The front cover of a self-driving hospital cart has an opening that a dark panel must close from behind.

- Opening: 200 wide, 82 high, corner radius 9 mm.
- The cover is 3 mm thick and curved about a vertical axis; its inner face has a radius of 341 mm.
- Two cover mounts stand inside, their near edges 117 mm either side of the opening's centre line.
- A laser scanner stands behind the lower part, its front 328 mm from the same axis.
- The panel takes knocks from trolleys and is wiped daily with disinfectant.
- No fixing may show from outside.
- 200 a year.

Knocks rule out a brittle sheet, so this is 2 mm polycarbonate, cut out with a router and bent hot over a form. A laser would char its edges. Its outer face takes the cover's inner radius of 341 mm.

Sprung in cold, the sheet would carry a lasting strain of 2/(2 × 340) = 0.3%. That would pull on its bond and invite cracks from disinfectant. Bent hot, it lies in place without force.

The panel overlaps the opening by 7 mm on every side, which gives a hidden band for adhesive. That makes it 214 mm across the chord and 96 mm high. Its edges stay 10 mm clear of the mounts, and its back is at least 10 mm in front of the scanner. The hidden corners are left square.

CAD program (CadQuery, mm):

```python
"""Dark front panel."""

import math
import cadquery as cq

SKIN = 3  # wall of the vacuum-formed covers
BODY_R = 344
FASCIA = (200, 82, 9)
FASCIA_T = 2
FASCIA_LAP = 7


def sector(r0, r1, half_angle, z0, z1, end=-1):
    """Part of a ring about Z, toward the front (-1) or the rear (1)."""
    return (
        cq.Workplane("XZ")
        .moveTo((r0 + r1) / 2, (z0 + z1) / 2)
        .rect(r1 - r0, z1 - z0)
        .revolve(2 * half_angle, (0, 0, 0), (0, 1, 0))
        .rotate((0, 0, 0), (0, 0, 1), 90 * end - half_angle)
    )


def spanned(x, radius):
    return math.degrees(math.asin(x / radius))


FASCIA_ARC = (BODY_R - SKIN - FASCIA_T, BODY_R - SKIN, spanned(FASCIA[0] / 2 + FASCIA_LAP, BODY_R - SKIN), 0, FASCIA[1] + 2 * FASCIA_LAP)

result = sector(*FASCIA_ARC)
```
